The right calf, about 105 mm from front to back near the knee and 75 mm near the ankle, has to be held from its outer side by a cuff that passes 315 N fore and aft to an exoskeleton's shank. The cuff is bolted between a clamp and a backing plate, both 76 × 58 mm, by four M4 screws at ±31 mm across and ±21 mm along from their centre, the datum. Straps 38 mm wide close it 35 mm above and 76 mm below, each on a 4 mm rivet in front and one behind. On the outer side the knee drive comes down to 53 mm above the datum and reaches 5 mm past the clamp's plane toward the leg; the ankle fitting, from 121 mm below, reaches 10 mm. One a year is made.

The cuff must be stiff at the clamp and yield at its edges. HDPE does both, and one piece can be formed hot over a simple form. A 6 mm plate, drawn down, leaves a 3.5 mm wall at the pad.

The pad is flat, with four 4.5 mm holes, and stands out from the rest. Above and below it the shell falls back 15 to 20 mm toward the leg, which clears the knee drive and leaves about 8 mm at the ankle fitting.

The rear wing reaches 104 to 130 mm inward and cups the calf. The front wing stops at 62 to 80 mm, so the leg goes in from the front and inner side, and the straps close the rest. The rear wing runs straight out, so the shell can leave its form. Four 4.2 mm holes take the strap rivets, and the corners are rounded.

The model, in CadQuery:

```python
"""Right shank shell."""

import math
import cadquery as cq

CLEAR = {3: 3.4, 4: 4.5, 5: 5.5, 6: 6.6}
RIVET_HOLE = 4.2
PAD_SCREWS = [(x, y) for x in (-31, 31) for y in (-21, 21)]
WALL = 3.5
THINNING = 0.22
PAD_EDGE_R = 4
SHANK_CUFF = dict(rows=[(-156, -20, 42, 44), (-27, -15, 53, 56), (102, -15, 55, 58)], depth=142, fullness=4.6, swell=(36, 8), blend=64)
SHANK_WINGS = [[(92, 10), (92, -34, 40), (84, -80, 8), (-143, -62, 6), (-146, -34, 40), (-146, 10)],
               [(92, 10), (92, -60, 60), (76, -130.5, 10), (-138, -104, 8), (-146, -34, 40), (-146, 10)]]
LEG_STRAPS = {"upper shank": (35, -54, -104), "lower shank": (-76, -48, -92)}  # Y, front Z, rear Z


def around_wing(corners):
    """A large rectangle with the wing's outline, corners (y, z, radius), left open in it."""
    outline = cq.Workplane("YZ").rect(600, 600).moveTo(*corners[0])
    for before, corner, after in zip(corners, corners[1:], corners[2:]):
        point, radius = cq.Vector(*corner[:2]), corner[2]
        back = (cq.Vector(*before[:2]) - point).normalized()
        ahead = (cq.Vector(*after[:2]) - point).normalized()
        half = back.getAngle(ahead) / 2
        start = point + back * (radius / math.tan(half))
        middle = point + (back + ahead).normalized() * (radius / math.sin(half) - radius)
        end = point + ahead * (radius / math.tan(half))
        outline = outline.lineTo(start.x, start.y).threePointArc((middle.x, middle.y), (end.x, end.y))
    return outline.lineTo(*corners[-1]).close()


def cuff_form(cuff, inset=0):
    """The outer side of the wearer's left shank, with a flat pad for the clamp."""
    rows, (rise, fuller) = cuff["rows"], cuff["swell"]

    def spot(u, y):
        _, crown, front, rear = (sum(a[i] * math.prod((y - b[0]) / (a[0] - b[0]) for b in rows if b is not a) for a in rows) for i in range(4))
        near = math.cos(math.pi / 2 * min(max(abs(y) - 22, 0) / (cuff["blend"] - 22), 1)) ** 2
        across = (front if u < 0 else rear) * math.sqrt(1 - max(1 - u * u, 0) ** (cuff["fullness"] + fuller * near ** 2 * (1 - u * u) ** 5)) + 0.055 * cuff["depth"] * abs(u) ** 3
        return cq.Vector(math.copysign(across, u), y, crown + rise * near * (1 - u * u) ** 2 - cuff["depth"] * u * u)

    def inward(u, y):
        normal = (spot(u + 0.001, y) - spot(u - 0.001, y)).cross(spot(u, y + 0.1) - spot(u, y - 0.1)).normalized()
        return spot(u, y) - normal * (inset or THINNING)

    steps, sections = [k / 10 for k in range(-10, 11)], []
    for k in range(41):
        y = rows[0][0] + (rows[-1][0] - rows[0][0]) * k / 40
        points = [cq.Vector(p.x, y, p.z) for p in (inward(u, 2 * y - inward(u, y).y) for u in steps)]
        sections.append(cq.Wire.assembleEdges([
            cq.Edge.makeSpline(points, parameters=steps),
            cq.Edge.makeLine(points[-1], points[0]),
        ]))
    above = cq.Workplane("XY", origin=(0, 0, -inset)).box(400, 400, 100, centered=(True, True, False))
    form = cq.Workplane(obj=cq.Solid.makeLoft(sections)).cut(above)
    if not inset:
        form = form.faces(">Z").edges().fillet(PAD_EDGE_R)
    return form


def rivet_seat(form, wing, y, z):
    """The tangent plane on the front (-1) or rear (1) wing of a shell."""
    inside = cq.Edge.makeLine(cq.Vector(0, y, z), cq.Vector(wing * 200, y, z)).intersect(form.val())
    vertex = max(inside.Vertices(), key=lambda v: wing * v.X)
    face = min(form.faces().vals(), key=lambda f: f.distance(vertex))
    point = vertex.Center()
    return cq.Plane(origin=point, normal=face.normalAt(point))


skin, room = cuff_form(SHANK_CUFF), cuff_form(SHANK_CUFF, WALL)

part = skin
for way, wing in zip((-1, 1), SHANK_WINGS):
    part = part.cut(around_wing(wing).extrude(way * 200))
part = part.cut(room)

for y, front, rear in LEG_STRAPS.values():
    for wing, z in ((-1, front), (1, rear)):
        seat = rivet_seat(skin, wing, y, z)
        part = part.cut(cq.Workplane(seat).circle(RIVET_HOLE / 2).extrude(1.5 * WALL, both=True))

part = part.cut(cq.Workplane("XY").pushPoints(PAD_SCREWS).circle(CLEAR[4] / 2).extrude(1.5 * WALL, both=True))

result = part.mirror("YZ")
```
